This part joins a robot's forearm to the hollow reducer that rolls it, and passes a tilting moment of 900 N m at rest and 3,030 N m in a crash. Measured from the reducer's output face, the forearm's face lies 20 mm ahead and the fixed housing 8 mm behind; the output is 147 mm in diameter with nine M10 threads, an 8 mm pin hole and, at 80° anticlockwise from that hole as seen from the forearm, a grease outlet, all on a 118 mm circle, while the forearm brings a 160 mm spigot 5 mm long with a 142 mm mouth, six M10 screws and a 6 mm dowel on a 186 mm circle, the dowel midway between two screws and 90° from the pin hole, the same way round. A fixed-length cable tube of 48 mm, with an 84 mm flange and four M5 screws on a 70 mm circle, is held here too, old grease must be let out without dismantling, the rim must take a 6 mm pin of the gauge that sets the joint's zero, 90° clockwise from the pin hole, and 200 are needed a year.

Two bolt circles of different size have to meet within 20 mm, in line with each other, so this is a turned disc with a register on each face. A 147 mm recess, 5 mm deep, sits over the output; a 160 mm recess, 6 mm deep, takes the forearm's spigot. The rim is 206 mm across and stops 3 mm short of the fixed housing.

The web between is 14 mm thick. The nine M10 heads on it rise 4 mm past the front face, into the forearm's open mouth. In a crash the worst of the six outer screws sees 4 x 3,030 / (6 x 0.186) = 10.9 kN. Their threads run through the full 25 mm of the rim, in 7075-T6, which is strong enough for them and saves weight far out on the arm.

Grease leaves through a drilled way from the outlet to a taper plug in the rim, with an O-ring seat where it crosses the joint.

The part in OpenSCAD (millimetres):

```openscad
// J4 flange.

$fn = 96;
eps = 0.01;

FOREARM_LENGTH = 990; // J3 to the wrist centre, along J4
LEAD_IN = 0.8;
DRILL_POINT = 140; // carbide
TWIST_POINT = 118; // high-speed steel

// The J4 reducer
CARRIER = 147;
HOLLOW = 48; // the bore for a guard tube
OUTPUT_PCD = 118;
OUTPUT_COUNT = 9;
OUTPUT_CLEARANCE = 11; // M10
OUTPUT_DOWEL = 8;
GREASE_WAY = 80; // a passage through the output plate, at this angle on the bolt circle
GREASE_WAY_D = 6;
PORT_O_RING = [9, 2]; // inside diameter, cord

J4_OUTPUT = -156;
ROOT_X = 814;
ROOT_R = 103;
ROOT_PILOT = 160;
ROOT_PCD = 186;

J4_FLANGE_FACE = J4_OUTPUT + FOREARM_LENGTH - ROOT_X;
J4_FLANGE_WEB = J4_FLANGE_FACE - 6;
J4_FLANGE_BACK = -5;
EDGE = 1; // chamfer of the outer edges


module bolt_circle(pcd, count, start = 0) {
    for (k = [0 : count - 1])
        rotate([0, 0, start + 360 * k / count])
            translate([pcd / 2, 0, 0])
                children();
}

// Looks outward at radius r, so far above the XY plane.
module radial(r, degrees, level = 0) {
    rotate([0, 0, degrees])
        translate([r, 0, level])
            rotate([0, 90, 0])
                children();
}

// The hole tools go down from z = 0; depth is that of the full diameter.
module pointed(d, depth, angle = DRILL_POINT) {
    rotate_extrude()
        polygon([
            [0, eps],
            [d / 2, eps],
            [d / 2, -depth],
            [0, -depth - d / 2 / tan(angle / 2)]
        ]);
}

module drilled(d, depth, angle = DRILL_POINT) {
    pointed(d, depth + 0.5, angle);
}

module reamed(d, depth, angle = DRILL_POINT) {
    pointed(d, depth + 1.5, angle);
}

module tapped(m, depth, pitch, drill) {
    pointed(drill, depth + 3 * pitch);
    translate([0, 0, -depth])
        cylinder(d = m, h = depth + eps);
}

// The recess for the O-ring where a grease way leaves a reducer.
module port_seat() {
    depth = 0.75 * PORT_O_RING[1];
    translate([0, 0, -depth])
        cylinder(d = PORT_O_RING[0] + 2 * PORT_O_RING[1], h = depth + eps);
}

module turned_flange() {
    rotate_extrude($fn = 360)
        polygon([
            // outside
            [ROOT_R - EDGE, J4_FLANGE_BACK],
            [ROOT_R, J4_FLANGE_BACK + EDGE],
            [ROOT_R, J4_FLANGE_FACE - EDGE],
            [ROOT_R - EDGE, J4_FLANGE_FACE],
            // pilot for the root
            [ROOT_PILOT / 2 + LEAD_IN, J4_FLANGE_FACE],
            [ROOT_PILOT / 2, J4_FLANGE_FACE - LEAD_IN],
            [ROOT_PILOT / 2, J4_FLANGE_WEB],
            // bore for the guard tube
            [HOLLOW / 2 + LEAD_IN, J4_FLANGE_WEB],
            [HOLLOW / 2, J4_FLANGE_WEB - LEAD_IN],
            [HOLLOW / 2, 0],
            // seat on the reducer's carrier
            [CARRIER / 2, 0],
            [CARRIER / 2, J4_FLANGE_BACK + LEAD_IN],
            [CARRIER / 2 + LEAD_IN, J4_FLANGE_BACK]
        ]);
}

module flange_holes() {
    translate([0, 0, J4_FLANGE_WEB]) {
        // Screws into the reducer
        bolt_circle(OUTPUT_PCD, OUTPUT_COUNT, 180 / OUTPUT_COUNT)
            drilled(OUTPUT_CLEARANCE, J4_FLANGE_WEB);
        // M5 taps for the guard tube
        bolt_circle(HOLLOW + 22, 4, 45)
            tapped(5, 9, 0.8, 4.2);
    }

    translate([0, 0, J4_FLANGE_FACE]) {
        // M10 taps for the root, right through
        bolt_circle(ROOT_PCD, 6)
            drilled(10, J4_FLANGE_FACE - J4_FLANGE_BACK);
        translate([0, ROOT_PCD / 2, 0])
            reamed(6, 8);
    }

    // Dowel to the reducer
    translate([OUTPUT_PCD / 2, 0, 0])
        rotate([180, 0, 0])
            reamed(OUTPUT_DOWEL, 9);
}

module drain() {
    // Mouth at the reducer
    rotate([0, 0, GREASE_WAY])
        translate([OUTPUT_PCD / 2, 0, 0])
            rotate([180, 0, 0]) {
                port_seat();
                drilled(GREASE_WAY_D, 9.5, TWIST_POINT);
            }

    radial(ROOT_R, GREASE_WAY, J4_FLANGE_WEB / 2) {
        drilled(GREASE_WAY_D - 1, ROOT_R - OUTPUT_PCD / 2, TWIST_POINT);
        // For a taper plug, which tightens in the thread's mouth.
        tapped(10, 10, 1, 9);
    }
}

// Both links of a joint have one. At the joint's zero the two are parallel
// and take a two-pin gauge, by which the encoder is set.
module zero_hole() {
    radial(ROOT_R, 270, J4_FLANGE_WEB / 2)
        reamed(6, 6, TWIST_POINT);
}

difference() {
    turned_flange();
    flange_holes();
    drain();
    zero_hole();
}
```
